A robot joint stops on power failure when a pin catches a steel star on the motor shaft. The star must slip on the shaft under shock, or the gear suffers. Two of these parts, one on each side of the star, make that slipping joint.

The shaft is Ø39.9 there, with two flats 38.4 mm apart. The star's ring is flat spring steel, 1.52 mm thick, bore Ø40.2, outside Ø49. A wave spring presses the stack with 570 N against a retaining ring. The retaining rings' grooves can follow your thickness, up to 1 mm a piece.

The parts turn with the shaft; the star may not rub on anything else. Holding the arm takes 2.6 N m. Slip should start at roughly twice that. The place is dry and closed, but warm. Yearly need: 6,000.

Steel rubbing on steel would gall when the star slips, so the washer is phosphor bronze. It is a flat blank, 0.76 mm thick, stamped from sheet; 6,000 a year repay a simple tool.

The hole is Ø40.2 with two flats 38.6 mm apart. That leaves 0.2 mm across the shaft's flats, enough to slide on and still turn with the shaft, so all slip happens against the star.

The outside is Ø49, the same as the star's ring, which uses the whole rubbing face. The mean radius is then 22.3 mm. With an assumed friction of 0.2, two faces slip at 2 x 0.2 x 570 x 0.0223 = 5.1 N m, about twice the holding torque. The pressure is 570 / 617 = 0.9 MPa, low for bronze. The friction value has to be confirmed by test, since the slip torque follows it directly.

The model, in CadQuery:

```python
"""Large friction washer."""

import cadquery as cq

FRICTION_WASHER = 0.76
CLUTCH_WIDTH = 4.5
CLUTCH_FLAT = 0.8

shaft_d = 40
clutch_flats = shaft_d - 2 * CLUTCH_FLAT

bore = (
    cq.Workplane("XY")
    .circle(shaft_d / 2 + 0.1)
    .extrude(FRICTION_WASHER)
    .intersect(cq.Workplane("XY").rect(shaft_d + 1, clutch_flats + 0.2).extrude(FRICTION_WASHER))
)

result = (
    cq.Workplane("XY")
    .circle(shaft_d / 2 + CLUTCH_WIDTH)
    .extrude(FRICTION_WASHER)
    .cut(bore)
)
```
